In a humanoid's head, one part holds the sensors and the covers on the neck. Places are in mm from the neck's top: x left, y back, z up. The neck offers M4 threads at (±13, 17, 0), each with a hollow dowel 6 mm across that stands 3 mm high, and cables come up through a 17 mm bore at (0, 8, 0). A 265 g lidar, 65 × 65 × 60 mm, hangs upside down from z = 109, centred at y = 10, with four M3 at ±18 and ±24 mm from its centre; it must see ahead. A 72 g camera, 90 × 25 × 25 mm, looks forward and 48° down, with its back centred at (0, −37, 107) and two M3 threads 45 mm apart. The face fixes at (±9, −52, 122) and the skull at (0, 54, 115). Guests may push the head with 100 N. Annual need: 1,500.

The lidar must see ahead from below its base, so no post can stand in front of it. I carry it from a hoop that leaves the neck, passes both sides of the sensor and ends in a shelf above it.

Each leg of the hoop is 7 mm wide and 12 mm deep. A push of 100 N from the front at the face's fixings gives 12.2 N m at the foot, and the two legs see 12,200 / (2 × 168) = 36 MPa. Investment-cast A356 bears that easily and gives the curved hoop, the tilted camera bar and the posts in one piece.

The foot is 7.5 mm thick, which leaves 3 mm between the dowels' holes and the screw heads. The shelf is 3 mm, with a gusset on each side. It lies over the neck's screws, so it has two 8 mm holes for the driver. Posts reach forward to the face and back to the skull.

Below the camera's bar, the gussets' front edges stay 0.6 mm behind the camera's back. With these edges 1 mm nearer, the gussets would reach up to 0.4 mm into its lower edge, and the camera couldn't lie flat on its bar.

The part in CadQuery (millimetres):

```python
"""Head bracket."""

import math
import cadquery as cq

PITCH = {3: 0.5}
CLEAR = {3: 3.4, 4: 4.5}
SLIP = 0.05
LEAD_IN = 0.4


def both_sides(half):
    """Corners of an outline that is symmetric about u = 0."""
    return [*half, *((-u, v) for u, v in half[::-1])]


def hoop(half, y, depth):
    """A solid hoop outline that extrudes forward from y, with its corners rounded."""
    return (
        cq.Workplane("XZ", origin=(0, y, 0))
        .polyline(both_sides(half)).close().extrude(depth)
        .edges("|Y").filter(lambda e: 30 < e.Center().z < 80).fillet(40)
        .edges("|Y").edges("<Z").fillet(8)
    )


POST_GRIP = 3
NECK_Y = 12
HEAD_BOLTS = [(x, NECK_Y + 5) for x in (-13, 13)]
DOWEL_SLEEVE = (6, 4.2, 6)  # round each of them, half in the neck and half in this bracket
NECK_BORE = (0, NECK_Y - 4)
CAMERA_DIP = math.radians(48)
CAMERA, CAMERA_HOLES = (90, 25, 25), [(-22.5, 0), (22.5, 0)]
CAMERA_GRIP = 9.5  # the bracket under its screws' heads
CAMERA_PLACE = cq.Plane(  # its back face
    origin=(0, -54 + CAMERA[2] * math.cos(CAMERA_DIP), 88.5 + CAMERA[2] * math.sin(CAMERA_DIP)),
    xDir=(1, 0, 0),
    normal=(0, -math.cos(CAMERA_DIP), -math.sin(CAMERA_DIP)),
)
LIDAR_Z, LIDAR_HOLES = 109, [(x, 10 + y) for x in (-18, 18) for y in (-24, 24)]  # its base, which is on top
BRACKET_FOOT, SHELF = 7.5, 3
FACE_Y, FACE_SCREWS = -52, [(x, 122) for x in (-9, 9)]  # tips of its bosses
SKULL_SCREW = (0, 54, 115)
HOOP = [(20, 0), (40, 32), (48, 70), (44, 112)], [(15, 6), (33, 34), (41, 70), (37, 109)]  # outside and inside, one half

piece = hoop(HOOP[0], -10, 12).cut(hoop([*HOOP[1], (37, 120)], 0, 30))

foot = (
    cq.Workplane("XY")
    .polyline(both_sides([(19, -14), (18.5, 30)])).close().extrude(BRACKET_FOOT)
    .edges("|Z").edges(">Y").fillet(8)
)
shelf = (
    cq.Workplane("XY", origin=(0, 0, LIDAR_Z))
    .polyline(both_sides([(41, -39), (41, 24), (23, 40)])).close().extrude(SHELF)
    .edges("|Z").edges(">Y").fillet(6)
)
piece = piece.union(foot).union(shelf)

# gussets under the shelf, clear of the camera's back
for x in (-41, 36):
    gusset = (
        cq.Workplane("YZ", origin=(x, 0, 0))
        .polyline([(-38, LIDAR_Z + 1), (-31, 102.5), (-20, 91.5), (-8, 91.5), (24, LIDAR_Z - 2), (24, LIDAR_Z + 1)])
        .close().extrude(5)
    )
    piece = piece.union(gusset)

# the camera's bar
bar_limits = (
    cq.Workplane("XY")
    .box(100, 50, LIDAR_Z + SHELF, centered=(True, False, False))
    .translate((0, -50, 0))
)
bar = cq.Workplane(CAMERA_PLACE).center(0, -1).rect(82, 14).extrude(-SHELF).intersect(bar_limits)
camera_bosses = cq.Workplane(CAMERA_PLACE).pushPoints(CAMERA_HOLES).rect(8, 8).extrude(-CAMERA_GRIP)
piece = piece.union(bar).union(camera_bosses)

# posts for the face, on ribs, and the boss for the skull
face_tips = cq.Workplane("XZ", origin=(0, FACE_Y, 0))
piece = piece.union(face_tips.pushPoints(FACE_SCREWS).circle(5).extrude(-42))
for x, _ in FACE_SCREWS:
    rib = cq.Workplane("XY").box(5, 26, 119 - (LIDAR_Z + 1), centered=(True, False, False))
    piece = piece.union(rib.translate((x, -36, LIDAR_Z + 1)))
piece = piece.union(cq.Workplane("XZ", origin=SKULL_SCREW).circle(4).extrude(70))
piece = piece.cut(
    face_tips.workplane(offset=-POST_GRIP).pushPoints(FACE_SCREWS).circle(3.1).extrude(-(48 - POST_GRIP))
)

# head bolts, each in a reamed hole that slips over a dowel
underside = cq.Workplane("XY")
piece = piece.cut(underside.pushPoints(HEAD_BOLTS).circle(CLEAR[4] / 2).extrude(BRACKET_FOOT + 0.5))
d = DOWEL_SLEEVE[0] + SLIP
depth = DOWEL_SLEEVE[2] / 2 + 0.5
for x, y in HEAD_BOLTS:
    ream = (
        cq.Workplane("XZ", origin=(x, y, 0))
        .polyline([
            (0, 0),
            (d / 2 + LEAD_IN, 0),
            (d / 2, LEAD_IN),
            (d / 2, depth),
            (d / 2 - 0.1, depth),
            (d / 2 - 0.1, depth + 0.6),
            (0.1, depth + 0.48 + 0.3 * d),
            (0, depth + 0.48 + 0.3 * d),
        ])
        .close().revolve(360, (0, 0, 0), (0, 1, 0))
    )
    piece = piece.cut(ream)
piece = piece.cut(underside.pushPoints([NECK_BORE]).circle(7).extrude(BRACKET_FOOT + 0.5))

under_shelf = cq.Workplane("XY", origin=(0, 0, LIDAR_Z - 0.5))
piece = piece.cut(under_shelf.pushPoints(LIDAR_HOLES).circle(CLEAR[3] / 2).extrude(SHELF + 0.5))
piece = piece.cut(under_shelf.pushPoints(HEAD_BOLTS).circle(4).extrude(SHELF + 0.5))  # for the driver

piece = piece.cut(
    cq.Workplane(CAMERA_PLACE).pushPoints(CAMERA_HOLES).circle(CLEAR[3] / 2).extrude(-CAMERA_GRIP - 0.5)
)
piece = piece.cut(face_tips.pushPoints(FACE_SCREWS).circle(CLEAR[3] / 2).extrude(-POST_GRIP - 0.5))

# tapped hole for the skull's screw
piece = piece.cut(cq.Workplane("XZ", origin=SKULL_SCREW).circle(3 / 2).extrude(7.5))
piece = piece.cut(cq.Workplane("XZ", origin=SKULL_SCREW).circle((3 - PITCH[3]) / 2).extrude(7.5 + 2 * PITCH[3]))

result = piece
```
